- Takes the encoder cable's plug on top of a servo motor: 5 V and data, seven contacts. 30,000 a year.
- Datum: centre of the seat on the motor's cover; x across the motor, z upward.
- The cover has a window of 9.2 x 5 mm and two M2 threads at x = ±9. Threaded posts, tightened through the socket's base, also take the plug's screws.
- A rubber gasket, 12.2 x 8 mm outside and 1.5 mm thick, seals the window.
- Contacts: 1 mm pins with a 1.6 mm collar, pushed in from above and sealed with epoxy. Four stand at y = 1, x = ±1 and ±3; three at y = -1, x = 0 and ±2. They end 7.5 mm above the seat.
- The pins must not be touched by a plug held the wrong way round.
- Room above the seat: 17 mm.
- Washdown; about 90 °C.

Seven pins at 2 mm spacing need an insulator that keeps its shape when warm, so the socket is moulded in PBT-GF30 V0, with core pins forming the 1.1 mm contact holes.

A floor 1.8 mm thick, between 2.2 and 4 mm above the seat, carries the contacts. Their collars stop on it from above, and their solder cups hang into the window below.

A tower 11.8 x 7.4 mm rises to 9 mm and so stands 1.5 mm above the pins' tips. Two keys stand off-centre in it, at y = -2.2, and reach its top. A reversed plug meets them before it meets a pin.

The base is 23.4 x 11 mm and 2.4 mm thick, with 2.2 mm holes for the two posts. Its underside has a recess 1.15 mm deep for the gasket. The base thus sits hard on the cover while the rubber is squeezed by 23 %, however firmly the posts are tightened.

The model, in OpenSCAD:

```openscad
// Encoder socket.

$fn = 96;
eps = 0.01;

SMALL_PIN_D = 1;
PIN_PLAY = 0.1;
SIGNAL_BASE = [23.4, 11];
SIGNAL_BASE_T = 2.4;
SIGNAL_TOWER = [11.8, 7.4];
SIGNAL_TOWER_H = 9;
SIGNAL_SCREWS = 18;
SIGNAL_WINDOW = [9.2, 5];
SIGNAL_WINDOW_R = 1.5;
SIGNAL_FLOOR = [2.2, 4];
SIGNAL_PINS = [[-3, 1], [-1, 1], [1, 1], [3, 1], [0, -1], [-2, -1], [2, -1]];
SIGNAL_KEY = [2, 2];
SIGNAL_KEY_AT = [4.4, -2.2];
PLASTIC_DRAFT = 1;
GASKET_W = 1.4;
GASKET_PLAY = 0.1;
GASKET_SEAT_H = 1.15;
SIGNAL_SCREW_AT = [[-SIGNAL_SCREWS / 2, 0], [SIGNAL_SCREWS / 2, 0]];

// A rounded block raised from z (sunk, if height is negative), its walls leaning in by angle.
// The walls run on past z by overlap.
module drafted(size, r, z, height, angle, grow = 0, overlap = eps) {
    h = abs(height);
    corner = size / 2 - [r, r];
    translate([0, 0, z])
        mirror([0, 0, height < 0 ? 1 : 0])
            hull()
                for (x = [-1, 1], y = [-1, 1])
                    translate([x * corner[0], y * corner[1], -overlap])
                        cylinder(h = h + overlap,
                                 r1 = r + grow + overlap * tan(angle),
                                 r2 = r + grow - h * tan(angle));
}

// Plain holes from the face at z.
module bored(places, d, z, length) {
    for (p = places)
        translate([p[0], p[1], z - eps])
            cylinder(h = length + 2 * eps, d = d);
}

module gasket_seat(window, r) {
    drafted(window, r, 0, GASKET_SEAT_H, 0, grow = GASKET_W + 2 * GASKET_PLAY);
}

module shell() {
    difference() {
        union() {
            translate([0, -0.3, 0])
                drafted(SIGNAL_BASE, 1.2, 0, SIGNAL_BASE_T, 2, overlap = 0);
            drafted(SIGNAL_TOWER, 1.2, SIGNAL_BASE_T, SIGNAL_TOWER_H - SIGNAL_BASE_T, PLASTIC_DRAFT);
        }
        drafted(SIGNAL_WINDOW, 0.6, SIGNAL_TOWER_H, SIGNAL_FLOOR[1] - SIGNAL_TOWER_H, PLASTIC_DRAFT, grow = 0.15);
        drafted(SIGNAL_WINDOW, SIGNAL_WINDOW_R, 0, SIGNAL_FLOOR[0], 2);
        gasket_seat(SIGNAL_WINDOW, SIGNAL_WINDOW_R);
    }
}

difference() {
    union() {
        shell();
        // Two keys stop a plug that is turned round above the pins
        for (side = [-1, 1])
            translate([side * SIGNAL_KEY_AT[0], SIGNAL_KEY_AT[1], 0])
                drafted(SIGNAL_KEY, 0.4, SIGNAL_FLOOR[1], SIGNAL_TOWER_H - SIGNAL_FLOOR[1], PLASTIC_DRAFT);
    }
    bored(SIGNAL_SCREW_AT, 2.2, 0, SIGNAL_BASE_T);
    bored(SIGNAL_PINS, SMALL_PIN_D + PIN_PLAY, 0, SIGNAL_FLOOR[1]);
}
```
